- Closes a hand opening in a drone's belly, through which motor leads are plugged in.
- Datum: craft's centre, z = 0 on the belly tray's upper face, which lies against the ducts' undersides. The tray is 0.9 mm thick.
- Opening: x from 23 mm outward, y ±51; within y ±7.5 it starts at x 29. Behind its edge, 3.5 mm of flat tray is free.
- Duct outlets of radius 52.8 at (87.5, ±87.5) stay open, and the tray is cut back to radius 57 round them; toward the centre, motor feet need 19 mm strips to radius 61.4.
- M2 threads in the ducts at (64.6, ±30.9).
- A downward sensor sits at (52, 0): board underside at z 7, 2 mm screws at y ±12, lens block 10 × 15 mm reaching z −0.3.
- An equal opening on the other side, turned by 180°, has no sensor but needs a cooling inlet.
- Loads: sensor of 2 g, slight suction.
- 20,000 a year for both sides.

Both openings are equal when turned by 180°, so one moulding serves both. Its 11 × 16 mm window frames the lens on one side and lets in cooling air on the other. That saves a tool, at the price of two unused bosses on the air side.

Loads are tiny, so it is a 0.9 mm PP plate, flush with the tray and 0.3 mm clear of the opening's edge. Two ribs, 2.5 mm high, stiffen it and run through the sensor's bosses. These stand 7 mm high and set the lens just inside the window.

Two tongues lap 1.8 mm over the tray's edge, so the inner side needs no screws. The cover is lifted in and slid 2.1 mm toward the centre, and two M2 screws then hold the outer side.

In the mould the parting steps up under the tongues, so no slide is needed.

The model, in build123d:

```python
"""Side cover. Shuts the opening through which the leads are plugged in. On one side its window takes the flow sensor, on the other cooling air."""

import math
from build123d import *

PITCH = 175  # between neighbouring rotor axes
HALF = PITCH / 2
ARM = HALF * math.sqrt(2)  # from the centre to a rotor axis
DRAFT = 0.6  # degrees, on moulded walls
ROTORS = [("front left", -45, -1, 75), ("rear left", 45, 1, 165), ("rear right", 135, -1, 75), ("front right", 225, 1, 165)]
PILOT_D, CLEAR_D, BOSS_D = 1.6, 2.3, 4.2
TRAY_SCREW_R, TRAY_SCREW_ANGLES = 61, (157, 203)
TRAY_HALF, TRAY_ARC_R, TRAY_RIB_END, TRAY_T = 81, 57, 68, 0.9
COVER_X, COVER_Y, COVER_GAP, COVER_LAP, COVER_TONGUE_Y = 23, 51, 0.3, 1.8, (14, 42)
FOOT_NOTCH, HOOK_LAND = (63.3, 22.6), (29, 7.5)
FLOW_AT = (52, 0)
FLOW_SCREW_Y = 12
FLOW_Z = 7
FLOW_EYE = (10, 15, 6.5)
ON = (Align.CENTER, Align.CENTER, Align.MIN)
CUT = Mode.SUBTRACT


def lean(height, degrees=DRAFT):
    """How far a drafted wall leans over that height."""
    return height * math.tan(math.radians(degrees))


def polar(radius, degrees):
    return radius * math.cos(math.radians(degrees)), radius * math.sin(math.radians(degrees))


def mirrored(x, y):
    return [(x, y), (x, -y)]


def corners(x, y):
    return [(x, y), (-x, y), (-x, -y), (x, -y)]


def outline(points, plane=Plane.XZ):
    with BuildSketch(plane) as sketch:
        with BuildLine():
            Polyline(*points, close=True)
        make_face()
    return sketch.sketch


def boss(d, root, tip, mode=Mode.ADD, draft=DRAFT):
    """A drafted round boss or core along z, d across at its tip."""
    radii = (d / 2 + lean(abs(tip - root), draft), d / 2)
    with Locations((0, 0, min(root, tip))):
        Cone(*(radii if tip > root else radii[::-1]), abs(tip - root), align=ON, mode=mode)


def rod(d, z0, z1, mode=Mode.ADD):
    with Locations((0, 0, min(z0, z1))):
        Cylinder(d / 2, abs(z1 - z0), align=ON, mode=mode)


def block(x, y, root, tip, mode=Mode.ADD, draft=DRAFT):
    """A drafted block along z between the pairs x and y, which hold at its tip."""
    rims = []
    for z, more in ((root, lean(abs(tip - root), draft)), (tip, 0)):
        x0, x1, y0, y1 = min(x) - more, max(x) + more, min(y) - more, max(y) + more
        rims.append(outline([(x0, y0), (x1, y0), (x1, y1), (x0, y1)], Plane.XY.offset(z)))
    loft(rims, ruled=True, mode=mode)


DUCTS = [Location((*polar(ARM, bearing), 0), (0, 0, bearing)) for _, bearing, _, _ in ROTORS]
BELLY_BOSSES = [polar(TRAY_SCREW_R, a) for a in TRAY_SCREW_ANGLES]
BELLY_SCREWS = [(duct * Pos(*at)).position for duct in DUCTS for at in BELLY_BOSSES]
FLOW_SCREWS = [(FLOW_AT[0], FLOW_AT[1] + side * FLOW_SCREW_Y) for side in (1, -1)]


def belly_plate():
    """Tray and covers together: a square less the ducts' exits and the feet of the motor mounts."""
    with BuildSketch() as plate:
        Rectangle(2 * TRAY_HALF, 2 * TRAY_HALF)
        with Locations(*corners(HALF, HALF)):
            Circle(TRAY_ARC_R, mode=CUT)
        fillet(vertices(), 3)
        with Locations(*DUCTS):
            RectangleRounded(2 * FOOT_NOTCH[0], FOOT_NOTCH[1], 1, mode=CUT)
        with Locations(*BELLY_SCREWS):
            Circle(CLEAR_D / 2 + 0.15, mode=CUT)
    return plate.sketch


def side_opening(gap):
    """The opening toward +x, less a gap all round."""
    x, y, (land, half) = COVER_X + gap, COVER_Y - gap, HOOK_LAND
    edge = [(TRAY_HALF + 1, y), (x, y), (x, half + gap), (land + gap, half + gap)]
    return outline([*edge, *[(a, -b) for a, b in edge[::-1]]], Plane.XY)


t, edge, plate, opening = TRAY_T, COVER_X + COVER_GAP, belly_plate(), side_opening(COVER_GAP)
with BuildPart() as cover:
    with BuildSketch():
        add(plate)
        add(opening, mode=Mode.INTERSECT)
        with Locations(FLOW_AT):
            RectangleRounded(FLOW_EYE[0] + 1, FLOW_EYE[1] + 1, 1, mode=CUT)
    extrude(amount=-t)
    # Two tongues lie on the tray's edge
    tongue = [(edge, 0), (edge + 1.2, 0), (edge + 1.2, t + 0.1), (COVER_X - COVER_LAP, t + 0.1), (COVER_X - COVER_LAP, 0.4), (COVER_X - COVER_LAP + 0.5, 0.1), (edge, 0.1)]
    for side in (1, -1):
        extrude(outline(tongue, Plane.XZ.offset(side * sum(COVER_TONGUE_Y) / 2)), (COVER_TONGUE_Y[1] - COVER_TONGUE_Y[0]) / 2, both=True)
    # Two ribs stiffen it
    for _, y in mirrored(0, FLOW_SCREW_Y):
        block((edge + 1, TRAY_RIB_END), (y - t / 2, y + t / 2), 0, 2.5)
    with Locations(*FLOW_SCREWS):
        boss(BOSS_D, 0, FLOW_Z)
        rod(PILOT_D, -t, FLOW_Z, CUT)

result = cover.part
```
